Design the shelf over the battery of a small indoor vehicle. It also keeps the pack in line. x runs across and y along, from the vehicle's centre; heights are from the top of its base plate.

The pack is 170 (x) × 220 (y) × 105 mm high, weighs 5 kg, stands centred on the plate and slides out along y for service. The plate has M4 threads at (±101, ±80).

Two units ride on top:
- a motor driver, 0.43 kg, centred at y = 56, with 3.4 mm holes at ±70 and ±30 from its centre;
- a circuit board centred at y = −55, with M3 holes at ±70 and ±40, which needs 5 mm of air below it.

The wheel carriers' inner faces move up and down at x = ±120, and battery stops stand at y = ±116. Allow for a sideways jolt of 2 g from the pack. We build 1,500 vehicles a year, with one shelf each.

One sheet bent four times gives shelf, side guides and feet together, so nothing is welded. It is laser-cut S235, 3 mm thick, powder coated. The volume pays for no press tool.

The legs stand 172 mm apart inside, 1 mm clear of the pack on each side. The shelf's underside is 108 mm up, 3 mm above it. Both ends stay open, so the pack slides out without disturbing the electronics. The feet reach x = ±110, which leaves 10 mm to the moving carriers. At 210 mm long, the bridge stays inside the battery stops.

The thickness comes from the fixings: 3 mm takes the driver's M3 threads directly, and 4.2 mm holes take press-in standoffs for the board. Strength is no issue. A 2 g jolt is 98 N; even if one leg took it all at its top, that would give 98 × 108 / 315 = 34 MPa.

The model, in CadQuery:

```python
"""Battery bridge."""

import cadquery as cq

BOTTOM = (40, 8)
BOTTOM_TOP = sum(BOTTOM)
HEAVY_SHEET = 3
BATTERY, BATTERY_ROOM, BATTERY_SCREW, BATTERY_FOOT = (170, 220, 105), 3, (101, 80), 110
DRIVER_Y = 56
DRIVER_SCREW = (70, 30)
POWER_BOARD = (150, 90)
POWER_BOARD_XY = (0, -55)
BOARD_EDGE = 5
STANDOFF_D = 4.2
SIDES = (-1, 1)
CLEAR = {2: 2.4, 3: 3.4, 4: 4.5, 5: 5.5, 6: 6.6, 8: 9}  # ISO 273 medium


def corners(x, y):
    return [(sx * x, sy * y) for sx in SIDES for sy in SIDES]


SHELF_Z = BOTTOM_TOP + BATTERY[2] + BATTERY_ROOM


def about(centre, offsets):
    return [(centre[0] + x, centre[1] + y) for x, y in offsets]


def board_holes(size):
    return corners(size[0] / 2 - BOARD_EDGE, size[1] / 2 - BOARD_EDGE)


DRIVER_SCREWS = about((0, DRIVER_Y), corners(*DRIVER_SCREW))
POWER_SCREWS = about(POWER_BOARD_XY, board_holes(POWER_BOARD))


def holes(z, points, d, depth=20):
    """Round holes that go through the level z, both ways."""
    return (
        cq.Workplane("XY", origin=(0, 0, z))
        .pushPoints(points)
        .circle(d / 2)
        .extrude(depth / 2, both=True)
    )


def make_battery_bridge():
    """Guides the battery, and carries the wheel driver and the power board. Here z counts from the floor, 48 below the top of the base plate."""
    t = HEAVY_SHEET
    inside = BATTERY[0] / 2 + 1
    outside = inside + t
    top = SHELF_Z + t
    half = [
        (inside, SHELF_Z),
        (inside, BOTTOM_TOP),
        (BATTERY_FOOT, BOTTOM_TOP),
        (BATTERY_FOOT, BOTTOM_TOP + t),
        (outside, BOTTOM_TOP + t),
        (outside, top),
    ]

    def at_bend(edge):
        return abs(edge.Center().x) < BATTERY_FOOT - 1

    def on_inner_side(edge):
        return BOTTOM_TOP + 1 < edge.Center().z < top - 1

    return (
        cq.Workplane("XZ")
        .polyline(half + [(-u, v) for u, v in half[::-1]])
        .close()
        .extrude((BATTERY[1] - 10) / 2, both=True)
        # bent at a radius of one thickness
        .edges("|Y")
        .filter(lambda e: at_bend(e) and on_inner_side(e))
        .fillet(t)
        .edges("|Y")
        .filter(lambda e: at_bend(e) and not on_inner_side(e))
        .fillet(2 * t)
        .cut(holes(BOTTOM_TOP, corners(*BATTERY_SCREW), CLEAR[4]))
        .cut(holes(SHELF_Z, DRIVER_SCREWS, 3))
        .cut(holes(SHELF_Z, POWER_SCREWS, STANDOFF_D))
    )


result = make_battery_bridge()
```
